A lid closes the rear of a servo motor over its encoder and a loop of thin leads. It comes off whenever the encoder is changed. Datum: joint face on the axis, z rearward.

- Fits a 70 mm square housing with a 63.6 mm square opening, over a gasket 69.8 mm square (corner radius 6), 0.8 mm thick when squeezed.
- Four M3 x 16 screws at x, y = ±29.5 mm, each with a 0.4 mm serrated washer (DIN 6798 A 3.2); thread in the housing 6 mm deep.
- Must be earthed, for 460 V leads run in the housing too. On its gasket the painted cover has no sure path but the screws, whose washers bite through the paint; plain washers won't do.
- Must find its own place on the opening.
- Leads bow out to z = 9 mm within about 21 mm of the axis.
- No more than 17 mm deep.
- Knocks in transport, oil mist; it must look finished.
- 5,000 a year.

At this volume a die casting in A380 comes out nearly ready: it needs tumbling and paint but no machining. Even the screw holes are cored, tapering from 4.6 to 3.8 mm.

The cover is 15.2 mm deep with a 2.5 mm floor, which leaves 12.7 mm inside for the leads. Its wall is 3.1 mm at the joint, about the width that the gasket needs, and thickens toward the floor through the draft.

Six ribs end in lips 2.5 mm high. They pass the gasket and reach 1.7 mm into the opening with about 0.5 mm of play, so the cover centres itself by hand. The screw heads sit in pockets with 9.9 mm of metal beneath, which leaves 4.9 mm of screw in the thread. Rounded rear edges bear knocks better than sharp ones.

The part in CadQuery (millimetres):

```python
"""Rear cover."""

import math

import cadquery as cq

SQUARE, CORNER_R = 70, 6
HALF = SQUARE / 2
COVER_JOINT_AT = 186
BODY_LENGTH = 202
GASKET_GAP = 0.8
GASKET_SQUARE = 69.8
CORNER_SCREWS = 59  # square of the four cover screws
WALL = 3.2
BOSS_DRAFT = 3
CAST_R = 1
ROOM, ROOM_R, FLOOR_R = SQUARE - 2 * WALL, 2.1, 0.8
COVER_AT = COVER_JOINT_AT + GASKET_GAP
COVER_L, COVER_DRAFT, COVER_EDGE_R = BODY_LENGTH - COVER_AT, 1.5, 1.5
COVER_FLOOR, COVER_CORNER, COVER_SINK_D, COVER_GRIP, COVER_HOLE = 2.5, 10, 6.8, 9.9, 3.8
LIP_W, LIP_T, LIP_H, LIP_FACE = 3, 2.5, 2.5, ROOM / 2 - 0.5
SWIVEL_X = 18


def grid(width, height):
    return [(sx * width / 2, sy * height / 2) for sx, sy in ((1, 1), (-1, 1), (-1, -1), (1, -1))]


CORNERS = grid(CORNER_SCREWS, CORNER_SCREWS)

deep, rib = COVER_L - COVER_FLOOR, 2 * (HALF - LIP_FACE + LIP_T + 0.5)


def reach(vertex):
    center = vertex.Center()
    return max(abs(center.x), abs(center.y))


def room_outline(inset):
    """The room in a square casting, less its corner bosses and its ribs, drawn in by the draft."""
    boss = 2 * (COVER_CORNER + inset)
    length, width = rib + 2 * inset, LIP_W + 1 + 2 * inset
    rib_end = HALF - length / 2
    return (
        cq.Sketch()
        .rect(ROOM - 2 * inset, ROOM - 2 * inset)
        .push(grid(SQUARE, SQUARE))
        .rect(boss, boss, mode="s")
        .reset()
        .push([(-HALF, 0), (HALF, 0)])
        .rect(length, width, mode="s")
        .reset()
        .push(grid(2 * SWIVEL_X, SQUARE))
        .rect(width, length, mode="s")
        .reset()
        # rib ends, corner bosses, then the corners along the wall
        .vertices()
        .filter(lambda v: abs(reach(v) - rib_end) < 0.01)
        .fillet(CAST_R + inset)
        .reset()
        .vertices()
        .filter(lambda v: reach(v) < HALF - boss / 2 + 0.01)
        .fillet(COVER_CORNER - (SQUARE - CORNER_SCREWS) / 2 + inset)
        .reset()
        .vertices()
        .filter(lambda v: reach(v) > ROOM / 2 - inset - 0.01)
        .fillet(ROOM_R - inset)
        .reset()
    )


room_top = room_outline(deep * math.tan(math.radians(BOSS_DRAFT)))
room = (
    cq.Workplane("XY")
    .placeSketch(room_outline(0), room_top.moved(cq.Location(cq.Vector(0, 0, deep))))
    .loft(ruled=True)
    .faces(">Z")
    .edges()
    .fillet(FLOOR_R)
)

cover = (
    cq.Workplane("XY")
    .placeSketch(cq.Sketch().rect(GASKET_SQUARE, GASKET_SQUARE).vertices().fillet(CORNER_R).reset())
    .extrude(COVER_L, taper=COVER_DRAFT)
    .faces(">Z")
    .edges()
    .fillet(COVER_EDGE_R)
    .cut(room)
)

# The six ribs end in lips that centre it in the encoder housing
lip_at = LIP_FACE - LIP_T / 2
lip_outlines = (
    cq.Sketch()
    .push([(-lip_at, 0), (lip_at, 0)])
    .rect(LIP_T, LIP_W)
    .reset()
    .push(grid(2 * SWIVEL_X, 2 * lip_at))
    .rect(LIP_W, LIP_T)
    .reset()
    .vertices()
    .fillet(0.6)
    .reset()
)
lips = (
    cq.Workplane("XY")
    .placeSketch(lip_outlines)
    .extrude(LIP_H, taper=2 * BOSS_DRAFT)
    .mirror("XY")
)
cover = cover.union(lips)

# Screw hole and head sink, both drafted
sink_floor_r = COVER_SINK_D / 2 - (COVER_L - COVER_GRIP) * math.tan(math.radians(BOSS_DRAFT))
screw_hole = (
    cq.Workplane("XZ")
    .polyline(
        [
            (0, 0),
            (COVER_HOLE / 2 + 0.4, 0),
            (COVER_HOLE / 2, COVER_GRIP),
            (sink_floor_r, COVER_GRIP),
            (COVER_SINK_D / 2, COVER_L),
            (0, COVER_L),
        ]
    )
    .close()
    .revolve(360, (0, 0, 0), (0, 1, 0))
)
for x, y in CORNERS:
    cover = cover.cut(screw_hole.translate((x, y, 0)))

result = cover
```
